- Holds a robot's waist reducer above the column's lid, and walls in the gears and grease between them.
- Datum: waist axis, lid's top face.
- Reducer above: spigot 214 mm, 6 mm long, with an O-ring halfway along it; twelve M10 screws on a 232 circle, the first at 15°, reaching 15 mm below its face.
- Gears inside: a 45 mm sleeve, centred 84 mm behind the axis, stands 6 mm high. On the same centre a 30 mm washer turns with its top at 38 mm, and a 10 mm screw head at 45 mm.
- The reducer's spigot must clear the washer; inside a radius of 98 mm the reducer leaves room for the head.
- Loads: 3,900 N m of tilt, 2,600 N m of torque.
- Grease must go in and drain out from outside.
- 150 a year.

Height first. The washer tops out at 38; 3 mm of air and the 6 mm spigot bring the reducer's face to 47.

The top 10 mm is a 214 register, deep enough to hold spigot and O-ring. Below it the bore opens to 216, because the sleeve reaches out to 84 + 22.5 = 106.5 mm and now has 1.5 mm of air.

The outside is 250, so the wall at the register is 18 mm and the 232 screw circle runs down its middle, with 4 mm of steel on either side of each M10. Tilt pulls the worst screw with 4 x 3,900 / (12 x 0.232) = 5.6 kN, which 15 mm of thread in S355 carries easily.

Two M10 x 1 ports sit 12 mm up, one for grease in and one for the drain. I turn the ring from thick-walled tube. Face, register and threads are cut once it is welded to the lid.

The screws' 8.5 mm tap drill stops 21 mm down, which leaves 26 mm of steel between it and the lid. The sleeve's 1.5 mm of air leaves no room to weld the foot shut inside, so grease can creep under it; from there, holes drilled through to the lid would let it up and out past the screws. The weld runs all round the outside, and stops the grease there.

The model, in build123d:

```python
"""Waist ring."""

import math
from build123d import *

def sin(a):
    return math.sin(math.radians(a))


def cos(a):
    return math.cos(math.radians(a))


def polar(r, a):
    return r * cos(a), r * sin(a)


def bolt_circle(pcd, count, start=0):
    return [polar(pcd / 2, start + 360 * k / count) for k in range(count)]


LEAD = 0.5
PITCH = {4: 0.7, 5: 0.8, 6: 1, 8: 1.25, 10: 1.5, 12: 1.75, 16: 2}
PORT = 10
RING_D, RING_H, RING_REGISTER, RING_PORT_Z, RING_PORTS = 250, 47, 10, 12, (120, 180)
WAIST_SPIGOT = (214, 6)
WAIST_CASE_SCREWS = bolt_circle(232, 12, 15)
DOWN = (Align.CENTER, Align.CENTER, Align.MAX)


def top(z):
    return Plane.XY.offset(z)


def radial(r, angle, z):
    return Plane((*polar(r, angle), z), (0, 0, 1), (*polar(1, angle), 0))


def drill(face, points, d, depth):
    with Locations(face), Locations(*points):
        Cylinder(d / 2, depth, align=DOWN, mode=Mode.SUBTRACT)


def tap(face, points, d, depth):
    """A blind thread, its tap drill two pitches deeper."""
    drill(face, points, d, depth)
    drill(face, points, round(d - PITCH[d], 1), depth + 2 * PITCH[d])


def half_section(outside, inside=(), start=0, lead=LEAD):
    """Half section of a turned piece from its steps (diameter, length), with every outer corner chamfered."""
    def stairs(steps):
        ends = [start + sum(length for _, length in steps[:k]) for k in range(len(steps) + 1)]
        return [Vector(d / 2, z) for (d, _), a, b in zip(steps, ends, ends[1:]) for z in (a, b)]
    ring = stairs(outside) + stairs(inside or [(0, sum(length for _, length in outside))])[::-1]
    points = []
    for a, b, c in zip(ring[-1:] + ring, ring, ring[1:] + ring[:1]):
        broken = lead and b.X > 0 and (b - a).cross(c - b).Z > 0 and min((b - a).length, (c - b).length) > 2 * lead
        points += [b + (a - b).normalized() * lead, b + (c - b).normalized() * lead] if broken else [b]
    with BuildSketch(Plane.XZ) as section:
        Polygon(*points, align=None)
    return section.sketch


with BuildPart() as ring:
    revolve(half_section([(RING_D, RING_H)], [(WAIST_SPIGOT[0] + 2, RING_H - RING_REGISTER), (WAIST_SPIGOT[0], RING_REGISTER)]), Axis.Z)
    tap(top(RING_H), WAIST_CASE_SCREWS, 10, 18)  # blind, since grease can creep under the foot
    for angle in RING_PORTS:  # grease in, and the drain
        drill(radial(RING_D / 2, angle, RING_PORT_Z), [(0, 0)], PORT, (RING_D - WAIST_SPIGOT[0]) / 2 + 1)

result = ring.part
```
